The upright tail surface of a 3 g indoor aircraft needs at least 200 mm² of side area and also carries the steering parts. Take the rudder's hinge line as datum, with heights along it. A 0.5 mm carbon post stands 3.2 mm ahead, from −1 to 17 mm high. The hinge actuator is glued to one face from 0.5 to 6.8 mm ahead and 4 to 19.4 mm high; its 4.8 mm coil, centred 11.7 mm high, passes through the fin's plane up to 1.4 mm ahead. A receiver board, 10.6 by 7.2 mm, has its rear lower corner 6.9 mm ahead and 0.6 mm down, and the pads on its back must stay reachable. The post's foot tops out 0.3 mm high, sloping 7° up to the rear. Flying speed is 3 m/s; 20 are built a year.

At 3 m/s the air presses with only about 5 Pa, so a 0.5 mm foam sheet is enough once the carbon post stiffens it. It is cut flat by laser, slots included.

The outline runs from 0.7 mm ahead of the hinge line, clear of the rudder's movement, to 16.2 mm. It is 23.3 mm high with a curved front, and has about 230 mm² of area after the cut-outs.

- **Post:** a 0.55 mm slit, open at the bottom, so the fin slides down over the post and is glued along it.
- **Coil:** a notch in the rear edge to 1.6 mm ahead, which leaves 0.2 mm to the coil.
- **Receiver:** the fin is cut away below 5.6 mm height. It holds only the top 1 mm of the board, so the pads behind stay open. The inner corner is rounded at 0.6 mm.
- **Foot:** the lower edge slopes 7° to sit flat on it.

The part in FreeCAD (millimetres):

```python
"""Fin. Slit for its post, and cut away behind the receiver and round the coil."""

import FreeCAD as App
import Part
from FreeCAD import Vector

ROD_BORE = 0.55
KINK_X = -39  # where the tail boom turns up
BOOM_PITCH = 13
BOND = 0.05  # a bonded bore is this much over its shaft
INSIDE_R = 0.6  # in the corner of the receiver's cut-out; the slit and the coil's notch are square
FOOT_AT = 33.7  # the fin's foot, behind the kink
FOOT_ABOVE = 1.6
POST_FROM, POST_L = 0.3, 18  # a carbon rod that stands on the boom, let into the fin behind the actuator
FIN_T = 0.5
FIN_X, FIN_Z = -74.9, 9.2
FIN_PITCH = 6
FIN_REAR = 0.7
FIN_FRONT = 16.2
FIN_H = 23.3
FIN_TOP_FRONT = 3.5
FIN_SHOULDER = Vector(8.5, 21.2, 0)
FIN_KNEE = 8
BOARD_LAP = 1  # the fin holds the receiver by its top edge only, and leaves its back open
ACT_HEIGHT = 11.7
ACT_WINDOW_H = 7.6
COIL_FRONT = 1.4
BOARD_AT = Vector(6.9, -0.6, 0)
BOARD_H = 7.2
XZ = App.Placement(Vector(0, 0, 0), App.Rotation(Vector(1, 0, 0), 90))
BOOM = App.Placement(Vector(KINK_X, 0, 0), App.Rotation(Vector(0, 1, 0), BOOM_PITCH))
FIN = App.Placement(Vector(FIN_X, 0, FIN_Z), App.Rotation(Vector(0, 1, 0), FIN_PITCH)) * XZ
BOOM_ON_FIN = FIN.inverse() * BOOM * XZ


def tangent_arc(start, end, tangent):
    """Arc from start to end that leaves start along the unit vector tangent."""
    chord = end - start
    length = chord.Length
    along = chord * (1 / length)
    middle = start + (tangent + along) * (length / (2 * (1 + tangent.dot(along))))
    return Part.Arc(start, middle, end).toShape()


outline = Part.makePolygon([
    Vector(FIN_FRONT, FIN_KNEE, 0),
    Vector(FIN_FRONT, -FIN_KNEE, 0),
    Vector(FIN_REAR, -FIN_KNEE, 0),
    Vector(FIN_REAR, FIN_H, 0),
    Vector(FIN_TOP_FRONT, FIN_H, 0),
])
shoulder = tangent_arc(Vector(FIN_TOP_FRONT, FIN_H, 0), FIN_SHOULDER, Vector(1, 0, 0))
front = tangent_arc(FIN_SHOULDER, Vector(FIN_FRONT, FIN_KNEE, 0), shoulder.tangentAt(shoulder.LastParameter))
profile = Part.Face(Part.Wire(outline.Edges + [shoulder, front]))
profile.translate(Vector(0, 0, -FIN_T / 2))
fin = profile.extrude(Vector(0, 0, FIN_T))

# the foot, along the boom
foot = Part.makeBox(2 * FIN_H, FIN_H, 2 * FIN_T, Vector(-FIN_H, -FIN_H, -FIN_T))
foot_place = BOOM_ON_FIN * App.Placement(Vector(-FOOT_AT, FOOT_ABOVE, 0), App.Rotation())
fin = fin.cut(foot.transformed(foot_place.toMatrix()))

# the slit for the post
post_at = BOOM_ON_FIN.multVec(Vector(-FOOT_AT, 0, 0))
fin = fin.cut(Part.makeBox(ROD_BORE, POST_FROM + POST_L + BOND, 2 * FIN_T,
                           post_at + Vector(-ROD_BORE / 2, 0, -FIN_T)))

# the receiver's cut-out
board = Part.makeBox(FIN_H, FIN_H, 2 * FIN_T,
                     BOARD_AT + Vector(0, BOARD_H - BOARD_LAP - FIN_H, -FIN_T))
board = board.makeFillet(INSIDE_R, [e for e in board.Edges if e.BoundBox.ZLength > FIN_T])
fin = fin.cut(board)

# the coil's notch
coil_x = COIL_FRONT + 0.2
fin = fin.cut(Part.makeBox(2 * coil_x, ACT_WINDOW_H, 2 * FIN_T,
                           Vector(-coil_x, ACT_HEIGHT - ACT_WINDOW_H / 2, -FIN_T)))

result = fin
Part.show(result)
```
